Two sealed lead batteries ride side by side in a test vehicle, and each needs its own hold-down. Make two. Datum: the middle of the battery, and the flat tray it stands on; sizes in mm.

- Battery: 98 front to back, 95 high, 151 across, 4.3 kg. Cases vary a little in size.
- Foam pads, 8 thick, 26 x 88, go between hold-down and battery on top, front and back. They should be squeezed by 2 to 3.
- M5 threads under the tray, 65 in front of the middle and 65 behind it.
- Other equipment begins 82 in front and 78 behind.
- On top, terminals and fuse holders begin 31 to one side of the middle.
- Load: a hard stop or bump at 1 g, so 42 N along the vehicle.
- A fitter changes batteries with a hand key.

A hat-shaped strap over the battery's middle passes beside the terminals and needs just two screws, both reached from above. It is bent from 5052-H32 flat bar, 30 x 2 mm.

The foam fixes the inner sizes. Each 8 mm pad is pressed to 5.4 mm, so the strap is 98 + 2 x 5.4 = 108.8 mm wide inside and 100.4 mm high. That squeeze of 2.6 mm grips a slightly small case and still admits a slightly large one.

The feet end 73 mm from the middle, 5 mm clear of the equipment. Their 5.5 mm holes are drilled after bending, so scatter in the four bends doesn't move them off the threads.

If one upright took the whole 42 N at half the battery's height, it would see 2,000 N mm / 20 mm³ = 100 MPa, well under the yield of about 190.

The model, in OpenSCAD:

```openscad
// Battery strap.

$fn = 96;

BATTERY = [151, 98, 95];
PAD_T = 8;
PAD_SQUEEZE = 2.6;
BATTERY_GAP = PAD_T - PAD_SQUEEZE;
TRAY_T = 2;
TRAY_R = 2;
TRAY_D = 146;
STRAP_W = 30;
STRAP_SCREW_Y = 65;
STRAP_GAP = BATTERY[1] + 2 * BATTERY_GAP;
STRAP_H = BATTERY[2] + BATTERY_GAP;
CLEAR = 5.5;  // M5
eps = 0.01;

inner = STRAP_GAP / 2;
outer = inner + TRAY_T;

// Bend centres, shared by the tight and wide radii
top_bend = [inner - TRAY_R, STRAP_H - TRAY_R];
foot_bend = [outer + TRAY_R, TRAY_T + TRAY_R];
tight = TRAY_R;
wide = TRAY_R + TRAY_T;

function mirrored(half) = concat(
    half,
    [for (i = [len(half) - 1 : -1 : 0]) [-half[i][0], half[i][1]]]
);

function arc(centre, r, from, to, steps = $fn / 4) = [
    for (i = [0 : steps])
        let (a = from + (to - from) * i / steps)
        centre + r * [cos(a), sin(a)]
];

module section() {
    polygon(mirrored(concat(
        arc(top_bend, tight, 90, 0),
        arc(foot_bend, wide, 180, 270),
        [[TRAY_D / 2, 0], [TRAY_D / 2, TRAY_T]],
        arc(foot_bend, tight, 270, 180),
        arc(top_bend, wide, 0, 90)
    )));
}

module holes(points, d) {
    for (p = points)
        translate([p[0], p[1], -eps])
            cylinder(d = d, h = TRAY_T + 2 * eps);
}

module strap() {
    difference() {
        rotate([90, 0, 0])
            linear_extrude(STRAP_W, center = true)
                section();
        holes([[-STRAP_SCREW_Y, 0], [STRAP_SCREW_Y, 0]], CLEAR);
    }
}

strap();
```
